- An intermediate shaft in a robot's oil-filled gearbox: it takes torque from a large wheel and passes it on, slowed 5.6 times.
- All positions count from the shaft's lower end.
- Ball bearings 12 × 28 × 8 at 0 to 8 and 61 to 69 mm. They must slide into their housings with the shaft.
- Driving wheel: 15 mm bore, at 50 to 59.5 mm; it must not slip.
- Driven wheel: 84 teeth, module 1.5, profile shift −0.3, 20° pressure angle, teeth at 34.5 to 48.5 mm, 74.25 mm from this axis.
- Another gear's rim passes 17.7 mm from the axis, between 9 and 33 mm.
- Peak torque 26 N m, both ways, at about 540 rpm.
- 3,600 a year.

A ratio of 5.6 against 84 teeth gives 15 teeth, few enough that I shift the profile by +0.3 to strengthen them. The pinion is 26.4 mm over its tips, so it is cut in one piece with the shaft. Its teeth run from 33.5 to 50 mm and overlap the wheel's at both ends.

The material is 16MnCr5: turned, hobbed, case-hardened and ground on seats and flanks. Below the pinion the shaft is 16 mm thick and clears the passing rim by 9.7 mm. Tooth force at peak is about 2.5 kN, which bends this section with some 70 MPa.

The wheel's seat is ground to 15.03 mm. That interference alone holds roughly 200 MPa × 0.12 × 15π × 9 mm × 7.5 mm = 76 N m. A 5 × 5 × 8 key backs it up, in a seat 3 mm deep.

Both ends are ground to 12 mm, with shoulders for the inner rings.

The part in FreeCAD (millimetres):

```python
"""First shaft, standing along z. Its lower end lies at z = 72, so a level here is 72 more than its position in the brief."""

import math
import FreeCAD as App
import Part
from FreeCAD import Vector

PRESS = 0.03
LEAD_IN = 0.5
TOOTH_PLAY = 0.015


def polar(radius, angle, z=0):
    return Vector(radius * math.cos(math.radians(angle)), radius * math.sin(math.radians(angle)), z)


def line(a, b):
    return Part.LineSegment(a, b).toShape()


def arc(a, b, c):
    return Part.Arc(a, b, c).toShape()


def turned(start, outside, edge=LEAD_IN):
    """A turned form: from start, steps of (diameter, z where it ends). Every outer corner is broken."""
    diameters = [0] + [d for d, _ in outside] + [0]
    section = [(0, start)]
    for k, (d, end) in enumerate(outside):
        r = d / 2
        section += [(r - edge, start), (r, start + edge)] if d > diameters[k] else [(r, start)]
        section += [(r, end - edge), (r - edge, end)] if d > diameters[k + 2] else [(r, end)]
        start = end
    section.append((0, start))
    # The section lies on -x, so that the seam falls in a tooth gap and clear of the keyseat
    points = [Vector(-r, 0, z) for r, z in section]
    face = Part.Face(Part.makePolygon(points + points[:1]))
    return face.revolve(Vector(0, 0, 0), Vector(0, 0, 1), 360)


def keyseat(width, length, sunk, shaft, z):
    """The seat of a DIN 6885 parallel key with round ends, on the +x side of a shaft, with its middle at z."""
    floor, top = shaft / 2 - sunk, shaft / 2 + 0.5
    r, v = width / 2, (length - width) / 2
    a, b = Vector(floor, r, z - v), Vector(floor, r, z + v)
    c, d = Vector(floor, -r, z + v), Vector(floor, -r, z - v)
    edges = [
        line(a, b),
        arc(b, Vector(floor, 0, z + length / 2), c),
        line(c, d),
        arc(d, Vector(floor, 0, z - length / 2), a),
    ]
    return Part.Face(Part.Wire(edges)).extrude(Vector(top - floor, 0, 0))


def flank_angle(radius, pitch_radius, thickness, pressure_angle=20):
    """Half the angle, in radians, of an involute tooth at a radius."""
    pressure = math.radians(pressure_angle)
    roll = math.acos(min(1, pitch_radius * math.cos(pressure) / radius))
    return thickness / 2 / pitch_radius + math.tan(pressure) - pressure - math.tan(roll) + roll


class Gear:
    """A spur gear, case-hardened, with ground flanks."""

    def __init__(self, module, teeth, shift=0, pressure=20, play=TOOTH_PLAY):
        self.module = module
        self.teeth = teeth
        self.shift = shift
        self.pressure = pressure
        self.play = play
        self.tip = module * (teeth + 2 + 2 * shift)

    def gaps(self, start, end):
        """The ring that hob and grinder take away; a tooth stands on +x."""
        pitch, tip, pressure = self.module * self.teeth / 2, self.tip / 2 + 0.05, math.radians(self.pressure)
        root = self.tip / 2 - 2.25 * self.module
        foot = pitch * math.cos(pressure)
        thickness = self.module * (math.pi / 2 + 2 * self.shift * math.tan(pressure)) - self.play
        radii = [root] + [foot + share * (tip - foot) for share in (0, 0.08, 0.28, 0.6, 1)]
        flank = [(r, math.degrees(flank_angle(r, pitch, thickness, self.pressure))) for r in radii]
        step, edges = 360 / self.teeth, []
        for k in range(self.teeth):
            rise = [polar(r, k * step - angle, start) for r, angle in flank]
            fall = [polar(r, k * step + angle, start) for r, angle in flank]
            edges += [
                line(rise[0], rise[1]),
                arc(rise[1], rise[2], rise[3]),
                arc(rise[3], rise[4], rise[5]),
                line(rise[5], fall[5]),
                arc(fall[5], fall[4], fall[3]),
                arc(fall[3], fall[2], fall[1]),
                line(fall[1], fall[0]),
                line(fall[0], polar(root, (k + 1) * step - flank[0][1], start)),
            ]
        toothed = Part.Face(Part.Wire(edges)).extrude(Vector(0, 0, end - start))
        return Part.makeCylinder(tip + 1, end - start, Vector(0, 0, start)).cut(toothed)


FIRST_PINION = Gear(1.5, 15, 0.3)
JOINT = 80
LOW_STEP = 105.5
HIGH_STEP = 122
INNER_BOSS = 133

piece = turned(JOINT - 8, [(12, JOINT), (16, LOW_STEP), (FIRST_PINION.tip, HIGH_STEP), (15 + PRESS, INNER_BOSS), (12, INNER_BOSS + 8)])
piece = piece.cut(keyseat(width=5, length=8, sunk=3, shaft=15, z=127.5))
piece = piece.cut(FIRST_PINION.gaps(LOW_STEP, HIGH_STEP))

result = piece
Part.show(result)
```
